- Closes the bottom of a packaging machine's cabinet and lets cooling air in.
- Datum: cabinet centre; x right, y rearward, in mm.
- It lies on front and rear ledges that start at y ±227, with M5 threads at x 0 and ±280, y ±238. Four flush channels, 40 wide, cross at x ±113 and ±313.
- Bolted through to the channels: pump mounts, M8, at x −313 and −113, y −182 and 82; a lead holder, M8, at (113, −182); spring anchors, M10, at (±113, 148), each pulling up with 420 N.
- Switchgear, about 13 kg: M6 at x 162 and 408, y ±150. Earth stud: M6 at (60, 238).
- Exhaust hose: grommet for a 32 hole at (−238, −129).
- The pump motor draws air at (−8, 0); the cabinet fan moves 130 m³/h.
- It goes in from the rear, between posts 860 apart.
- Wet floor below; 600 a year.

The heavy loads pass straight through this plate. Pump mounts and spring anchors are bolted to the channels beneath, which merely clamp the sheet, so 2 mm is enough. What it carries by itself is the 13 kg of switchgear.

I make it a flat laser-cut blank of stainless steel 304, because water and salt reach it from the floor and the open slots leave many cut edges. All holes come from the same cut.

At 850 mm wide it passes the rear posts with 5 mm to spare on each side, so the frame can be welded and coated first. At 500 mm deep it rests 23 mm on each ledge.

The air inlet is 14 slots of 80 × 6 mm right beside the motor's fan, between the two middle channels. Their area is about 6,600 mm². Even if all the cabinet fan's air came this way, it would enter at 0.036 m³/s / 0.0066 m² = 5.5 m/s.

CAD program (FreeCAD, mm):

```python
"""Floor plate."""

import FreeCAD as App
import Part
from FreeCAD import Vector

FLOOR = (850, 500, 2)
FLOOR_R = 8
FLOOR_SCREW_XS, FLOOR_SCREW_Y = (-280, 0, 280), 238
FLOOR_GRILLE_AT, FLOOR_SLOT, FLOOR_SLOT_PITCH, FLOOR_SLOTS = (30, -20), (80, 6), 16, 14
SHAFT_X = 113
SPRING_Y = 148
PUMP_X = -213
PUMP_Y = -50
PUMP_FEET = (200, 264)
LACING_BOLT_Y = PUMP_Y - PUMP_FEET[1] / 2  # a spare hole of the cross member
PUMP_OUTLET_AT = (-25, -79, 112)
GROMMET_HOLE = 32
EXHAUST_AT = (PUMP_X + PUMP_OUTLET_AT[0], PUMP_Y + PUMP_OUTLET_AT[1])
GEAR_X = 285
GEAR_BOLTS = (246, 300)
EARTH_AT = (60, FLOOR_SCREW_Y)
M5, M6, M8, M10 = (5, 0.8), (6, 1), (8, 1.25), (10, 1.5)  # ISO 261
CLEARANCE = {M5: 5.5, M6: 6.6, M8: 9, M10: 11}  # ISO 273
BOTH = (-1, 1)


def corners(width, depth):
    return [(x * width / 2, y * depth / 2) for x in BOTH for y in BOTH]


def drill(diameter, depth, starts):
    """Cylinders to cut, upwards from each start."""
    return [Part.makeCylinder(diameter / 2, depth, Vector(x, y, 0)) for x, y in starts]


def slot(length, width, depth, centre):
    """Slot to cut, long along x, upwards from its centre."""
    x, y = centre
    r = width / 2
    s = length / 2 - r
    outline = Part.Wire([
        Part.LineSegment(Vector(x - s, y - r, 0), Vector(x + s, y - r, 0)).toShape(),
        Part.Arc(Vector(x + s, y - r, 0), Vector(x + s + r, y, 0), Vector(x + s, y + r, 0)).toShape(),
        Part.LineSegment(Vector(x + s, y + r, 0), Vector(x - s, y + r, 0)).toShape(),
        Part.Arc(Vector(x - s, y + r, 0), Vector(x - s - r, y, 0), Vector(x - s, y - r, 0)).toShape(),
    ])
    return Part.Face(outline).extrude(Vector(0, 0, depth))


plate = Part.makeBox(*FLOOR, Vector(-FLOOR[0] / 2, -FLOOR[1] / 2, 0))
upright = [e for e in plate.Edges if abs(e.CenterOfMass.z - FLOOR[2] / 2) < 1e-6]
plate = plate.makeFillet(FLOOR_R, upright)

cuts = drill(CLEARANCE[M5], FLOOR[2], [(x, s * FLOOR_SCREW_Y) for x in FLOOR_SCREW_XS for s in BOTH])
cuts += drill(CLEARANCE[M8], FLOOR[2], [(SHAFT_X, LACING_BOLT_Y), *((PUMP_X + x, PUMP_Y + y) for x, y in corners(*PUMP_FEET))])
cuts += drill(CLEARANCE[M10], FLOOR[2], [(s * SHAFT_X, SPRING_Y) for s in BOTH])
cuts += drill(GROMMET_HOLE, FLOOR[2], [EXHAUST_AT])
cuts += drill(CLEARANCE[M6], FLOOR[2], [EARTH_AT, *((GEAR_X + x, y) for x, y in corners(*GEAR_BOLTS))])
# air inlet in front of the motor's fan
for i in range(FLOOR_SLOTS):
    y = FLOOR_GRILLE_AT[1] + (i - (FLOOR_SLOTS - 1) / 2) * FLOOR_SLOT_PITCH
    cuts.append(slot(*FLOOR_SLOT, FLOOR[2], (FLOOR_GRILLE_AT[0], y)))

result = plate.cut(cuts)
Part.show(result)
```
